Each gripper has two long return springs, put in through its rear wall. Design the plug that closes the hole, holds the spring's end and keeps the spring from buckling.

Depths are from the rear face. The wall has an M8 × 1.25 thread and is 9.5 mm thick; the spring's end should rest at that depth. The spring is 6 mm outside and 5.1 mm inside, and works between 54.5 and 19.5 mm long, pressing with up to 5 N. Its far end sits in a 6.6 mm bore, 17 mm deep, in a moving plate. At full stroke that bore's floor comes to 29 mm depth, and it may overrun by 1 mm.

A technician must be able to take the plug out from behind with an ordinary hex key. It will see about 2,000 strokes a day. Quantity: 600 a year.

At 5 N strength hardly matters; the fit inside the spring does. The plug is round throughout, so it is turned from 6061-T6 rod, with a broached socket and black anodising.

The nose is 4.4 mm in diameter, 0.35 mm clear of the spring on each side. It ends at 26.5 mm depth, which leaves 2.5 mm to the bore's floor at full stroke and 1.5 mm after the overrun. When the spring is shortest, and most loaded, the nose is inside the moving bore and guides nearly its whole length.

The spring rests on the step between thread and nose, at 9.5 mm depth. A head 11 mm wide and 2.5 mm thick stops on the wall and sets that depth. A 1.5 mm relief under it lets the thread run out, so the head seats flat.

The socket takes a 4 mm key, with a pilot hole below it for the broach's chips.

CAD program (CadQuery, mm):

```python
"""Guide pin. A screw plug with a nose that runs inside the spring. Its origin is under the head."""

import math

import cadquery as cq

LEAD = 0.4
BODY_L = 95
LUG_Y = 85.5
PIN_D, PIN_L, PIN_HEAD_D, PIN_HEAD_T, PIN_THREAD_L = 4.4, 17, 11, 2.5, BODY_L - LUG_Y
M8 = 8
RELIEF_D = 6.4
RELIEF_W = 1.5
PIN_KEY, PIN_FLATS, PIN_SOCKET, PIN_PILOT = 4, 4.1, 3, 4  # hexagon key, its socket across flats, depths of socket and pilot hole


def level(z):
    return cq.Workplane("XY", origin=(0, 0, z))


nose, flank = PIN_THREAD_L + PIN_L, (M8 - RELIEF_D) / 2
pin = (
    cq.Workplane("XZ")
    .polyline([
        (0, -PIN_HEAD_T), (PIN_HEAD_D / 2, -PIN_HEAD_T), (PIN_HEAD_D / 2, 0), (RELIEF_D / 2, 0), (RELIEF_D / 2, RELIEF_W), (M8 / 2, RELIEF_W),
        (M8 / 2, PIN_THREAD_L - flank), (RELIEF_D / 2, PIN_THREAD_L), (PIN_D / 2, PIN_THREAD_L), (PIN_D / 2, nose), (0, nose),
    ])
    .close()
    .revolve(360, (0, 0, 0), (0, 1, 0))
    .faces(">Z").edges().chamfer(2 * LEAD)
    .faces("<Z").edges().chamfer(LEAD)
    .cut(level(-PIN_HEAD_T).circle(PIN_KEY / 2).extrude(PIN_PILOT))
    .cut(level(-PIN_HEAD_T).polygon(6, PIN_FLATS / math.cos(math.pi / 6)).extrude(PIN_SOCKET))
)

result = pin
```
